- Closes the underside of a scanning stage, to keep fingers and dirt off thin springs and live leads.
- Fits a recess in the stage's base, 2.3 mm deep and octagonal: 82.2 mm across the sides and 89.1 mm across the cut corners, rounded to 3.2 mm where they meet.
- Four M2 threads in the recess floor, at (±36.5, ±11) mm from the centre.
- A moving tube passes through the middle, 47.4 mm square outside with corners of 11.2 mm radius. It can shift 0.25 mm in x and in y, both at once, so 0.35 mm diagonally, and must not be touched.
- Moving parts hang 0.4 mm above the recess floor level.
- Nothing may stand below the base, which sits on a flat plate.
- Carries no load; clean-room air; 300 a year.

This is a flat plate with a hole, so I laser-cut it from 2 mm aluminium sheet, 5052-H32, and anodise it. In the 2.3 mm recess that leaves it 0.3 mm above the host plate, so it cannot lift the stage off its seat.

The outline is 81.6 mm across, 0.3 mm clear of the recess on each side. The opening is 48.6 mm square and leaves 0.6 mm round the tube. Its greatest shift is 0.35 mm, towards a corner, and about 0.25 mm stays free there.

The screw heads must not stand out, so the four holes are countersunk at 90° for M2 screws. The sinks are about 1 mm deep and leave about 1 mm of straight hole under each head, so the edge is not a knife. The top face stays plain, which keeps the full 0.4 mm under the moving parts.

The model, in CadQuery:

```python
"""Cover."""

from math import sqrt
import cadquery as cq

CLEAR = {2: 2.4, 2.5: 2.9, 3: 3.4}
APERTURE, APERTURE_R = 45, 10
GAP = 1  # all round the platform
CUTTER_R = 3.2  # inside corners of the pockets
TUBE_WALL = 1.2
PLATFORM = 78
PLATFORM_CORNER = 18
COVER_T = 2
COVER_LAP = 1.1
COVER_PLAY = 0.3
COVER_GAP = 0.6
COVER_SCREW_X, COVER_SCREW_Y = 36.5, 11


def four(x, y):
    return [(x, y), (-x, y), (-x, -y), (x, -y)]


COVER_SCREWS = four(COVER_SCREW_X, COVER_SCREW_Y)


def octagon(x, y, cut):
    half = [(cut - x, -y), (x - cut, -y), (x, cut - y), (x, y - cut)]
    return [(s * u, s * v) for s in (1, -1) for u, v in half]


def round_platform(by):
    """The platform's octagon grown all round."""
    y = PLATFORM / 2 + by
    diagonal = PLATFORM - PLATFORM_CORNER + by * sqrt(2)
    return octagon(y, y, 2 * y - diagonal)


COVER_OUTLINE = round_platform(GAP + COVER_LAP - COVER_PLAY)
COVER_OPENING = APERTURE + 2 * (TUBE_WALL + COVER_GAP)
COVER_OPENING_R = APERTURE_R + TUBE_WALL + COVER_GAP


def sunk_head(m):
    return 2.24 * m  # ISO 10642


opening = (
    cq.Workplane("XY")
    .rect(COVER_OPENING, COVER_OPENING)
    .extrude(COVER_T)
    .edges("|Z")
    .fillet(COVER_OPENING_R)
)

cover = (
    cq.Workplane("XY")
    .polyline(COVER_OUTLINE)
    .close()
    .extrude(COVER_T)
    .edges("|Z")
    .fillet(CUTTER_R)
    .cut(opening)
    .faces("<Z")
    .workplane(origin=(0, 0, 0))
    .pushPoints(COVER_SCREWS)
    .cskHole(CLEAR[2], sunk_head(2), 90)
)

result = cover
```
